- Front panel of a mast-top housing on a vehicle: carries the driving camera and closes the front wall.
- Datum: the housing's centre line and the underside of its floor.
- The wall behind is 5 mm aluminium, with two openings 72 mm wide and 56 mm high, centred 45 mm to each side and 49 mm up. It stands 5 mm back from the housing's front edge.
- The housing's inside is about 124 mm wide at the floor and 212 mm at 21 mm up, widening to 226 mm at 95 mm.
- The camera sits at the right opening's centre. Its back is flat, 74 x 66 mm, with a 24 mm neck to the rear and two M4 threads, 44 mm apart, level with its axis. It weighs 0.34 kg.
- The camera must come out forward, with its lead, without opening the housing.
- Rain and vibration; 200 a year. The housing is not sealed: its floor has a drain, and the camera and the units inside are IP67.

The camera can't be screwed to the wall itself: its two threads lie over the opening, where there is no metal, and in a closed wall their screws could only be reached from inside. So the camera is fixed to this panel from behind, and panel and camera come off forward together; the screw heads and the neck pass through the opening.

One plate covers both openings, so the unused one needs no blank of its own. Its six-sided outline follows the housing's inside.

Six M4 screws hold it. The outer four sit 91 mm from the centre line, beyond the camera's edge at 82 mm, so a key reaches them with the camera on. The middle two use the 18 mm of wall between the openings.

I take 3 mm of 5052-H32. The panel then lies 2 mm behind the housing's front edge, which shelters its rim. It has no gasket: what rain creeps in behind it leaves by the drain. The neck's hole is 24.4 mm and the screw holes are 4.5 mm. The piece is flat, laser-cut and powder coated.

The part in build123d (millimetres):

```python
"""Camera panel, drawn flat as seen from behind: x runs to the vehicle's right from the housing's centre line,
y up from the underside of its floor, and z to the rear from the panel's front face."""

from build123d import *

CLEAR = {3: 3.4, 4: 4.5, 5: 5.5, 6: 6.6, 8: 9, 10: 11}  # clearance holes, by thread size
FACE_OUTLINE, FACE_T = [(-104, 86), (-100, 23), (-60, 7), (60, 7), (100, 23), (104, 86)], 3
FACE_SCREWS = [(y, z) for y in (-91, 0, 91) for z in (28, 74)]
HEAD_WINDOW_Y = 45
HEAD_AXIS_Z = 49
CAMERA_NECK = 24
MODULE_SCREW_PITCH = 44


def outline(points, radius=0):
    with BuildSketch() as shape:
        Polygon(*points, align=None)
        if radius:
            fillet(shape.vertices(), radius)
    return shape.sketch


def holes(points, diameter):
    """Round holes in the sketch that is being drawn."""
    with Locations(*points):
        Circle(diameter / 2, mode=Mode.SUBTRACT)


def module_screws(y):
    return [(y + way * MODULE_SCREW_PITCH / 2, HEAD_AXIS_Z) for way in (-1, 1)]


openings = [(HEAD_WINDOW_Y, HEAD_AXIS_Z)]
screws = FACE_SCREWS + module_screws(HEAD_WINDOW_Y)

with BuildPart() as face:
    with BuildSketch():
        add(outline(FACE_OUTLINE, 5))
        holes(screws, CLEAR[4])
        if openings:
            holes(openings, CAMERA_NECK + 0.4)
    extrude(amount=FACE_T)

result = face.part
```
